When a hand valve opens, its spindle turns anticlockwise, seen from the knob, and this piece lets the spindle's head pull the stem along; it also ends the opening stroke by meeting a fixed nut, with up to 3.1 kN. Taking the stem's end face as zero and outward as positive, the stem offers a Ø16 mm bore for an M17 x 1 thread of either hand, 8 mm deep, the steel spindle's head (Ø15.7) has its back at -6.8 with 0.3 mm of end play wanted, the spindle's Ø12.7 thread passes through, and the nut's face stands at +3 when fully open. Everything must slide inside a Ø20 mm bush, in greased air, and 2,000 are wanted yearly.

The spindle's head rubs on this piece at every opening, so it is phosphor bronze against steel, turned from bar and tumbled to take off the burrs.

The thread is left-hand: the head's anticlockwise drag then tightens it. A right-hand thread would be worked loose by the same drag. It reaches 6.5 mm into the stem, which sets the 0.3 mm of end play, and a Ø15.6 neck under the shoulder lets the thread run out so that the shoulder seats.

The bore is 13 mm, just over the spindle's thread, to keep the bearing face wide. The head bears on a ring from Ø13 to Ø15.7, 61 mm², so 3.1 kN gives about 50 MPa.

The outer head is 3 mm thick, which places the open stop, and Ø19.5, so the bush can pass over it. Two flats 18 mm apart take a spanner.

The model, in OpenSCAD:

```openscad
// Retainer. z = 0 is the shoulder that seats on the stem's end.

$fn = 96;

eps = 0.01;

RIM = 0.5;  // chamfer on the threaded part's inner end
RETAINER_D = 17;
RETAINER_L = 6.5;
RETAINER_BORE = 13;
RETAINER_NECK_D = 15.6;
RETAINER_NECK_L = 1.5;
RETAINER_HEAD_D = 19.5;
RETAINER_HEAD_T = 3;
RETAINER_FLATS = 18;

module head() {
    linear_extrude(RETAINER_HEAD_T)
        intersection() {
            circle(d = RETAINER_HEAD_D);
            square([RETAINER_HEAD_D + 1, RETAINER_FLATS], center = true);
        }
}

module neck() {
    translate([0, 0, -RETAINER_NECK_L - eps])
        cylinder(d = RETAINER_NECK_D, h = RETAINER_NECK_L + 2 * eps);
}

module shaft() {
    rotate_extrude()
        polygon([
            [0, -RETAINER_L],
            [RETAINER_D / 2 - RIM, -RETAINER_L],
            [RETAINER_D / 2, -RETAINER_L + RIM],
            [RETAINER_D / 2, -RETAINER_NECK_L],
            [0, -RETAINER_NECK_L]
        ]);
}

module retainer() {
    difference() {
        union() {
            head();
            neck();
            shaft();
        }
        translate([0, 0, -RETAINER_L - 1])
            cylinder(d = RETAINER_BORE, h = RETAINER_L + RETAINER_HEAD_T + 2);
    }
}

retainer();
```
